Inside the pump's shaft seal a spring presses a rotating ceramic ring upward against a fixed face. Design the holder between spring and ring. It turns with the shaft and can slide 2 mm down.

The datum is the sleeve's foot, on which the spring stands. The spring is 52 mm outside, made of 3 mm wire, and 18 mm long at work. Above the foot the sleeve is 44 mm in diameter up to a height of 27 mm, where it steps in to 39 mm; the holder slides on the 44 mm and seals there with an O-ring 44 × 3. Two 4 mm drive pins stand 29 mm from the axis, on opposite sides, and end at height 23 mm.

The ceramic ring is 54 mm in diameter and 10 mm high, with its back at 29 mm. Its sealing face runs from 42 to 50 mm in diameter. An O-ring 54 × 2 seals it. The fixed face is at 39 mm, and the bore around everything is 80 mm.

Chlorinated water at 25 bar and 80 °C surrounds the holder, which presses the faces together with 1.1 kN. Make 1,500 a year.

Two O-rings must seal on surfaces that run true to each other, so the pocket, the bore and both grooves are turned in one chucking. The stock is 316 hollow bar, for the chlorinated water.

The body is 66 mm in diameter and 18 mm high. It stands on the spring at 18 mm and ends 3 mm below the fixed face. The pocket is 7 mm deep and has 0.05 mm of clearance round the ceramic ring, which is bonded in. Its groove squeezes the 2 mm O-ring by 0.45 mm.

The bore clears the sleeve by 0.1 mm, so the holder slides freely. The groove there squeezes the 3 mm O-ring by 0.6 mm.

Two blind holes take the drive pins. They are 4.5 mm wide, so the pins don't hinder the sliding. At 8 mm deep they leave 3 mm beyond the pins' ends, more than the 2 mm of travel. With friction of 0.1 the faces drag with 1,100 × 0.1 × 0.023 = 2.5 N m, only 44 N on each pin.

CAD program (CadQuery, mm):

```python
"""Seal carrier. z = 0 is its underside, 18 mm above the sleeve's foot.
FACE_Z and CARRIER_Z count from the top of the pump's head, 52 mm above the foot."""

import cadquery as cq

FACE_Z = -13
SEAL_RING_R = 27
SEAL_RING_H = 10
BALANCE_R = 22
CARRIER_Z, CARRIER_R, CARRIER_H, CARRIER_GROOVE, RING_GROOVE, CARRIER_PIN_HOLE = -34, 33, 18, (24.4, 2.6, 6.4), (28.55, 13.1, 15.9), (4.5, 8)
DRIVE_PIN_R = 29


def turned(*points):
    return cq.Workplane("XZ").polyline(points).close().revolve(360, (0, 0), (0, 1))


def groove_in(groove):
    """The room of a groove, as a disc across the open bore."""
    floor, low, high = groove
    return cq.Workplane("XY", origin=(0, 0, low)).circle(floor).extrude(high - low)


def drill(d, depth, lead=1):
    """A drilled hole with its point, going up from z = 0."""
    return turned((0, -lead), (d / 2, -lead), (d / 2, depth), (0, depth + 0.3 * d))


bore, pocket, floor = BALANCE_R + 0.1, SEAL_RING_R + 0.05, FACE_Z - SEAL_RING_H - CARRIER_Z
pin_hole = drill(*CARRIER_PIN_HOLE)
carrier = (
    turned((bore, 0), (CARRIER_R, 0), (CARRIER_R, CARRIER_H - 1), (CARRIER_R - 1, CARRIER_H), (pocket + 0.4, CARRIER_H), (pocket, CARRIER_H - 0.8),
           (pocket, floor), (bore, floor))
    .cut(groove_in(CARRIER_GROOVE))
    .cut(groove_in(RING_GROOVE))
    .cut(pin_hole.translate((DRIVE_PIN_R, 0, 0)))
    .cut(pin_hole.translate((-DRIVE_PIN_R, 0, 0)))
)

result = carrier
```
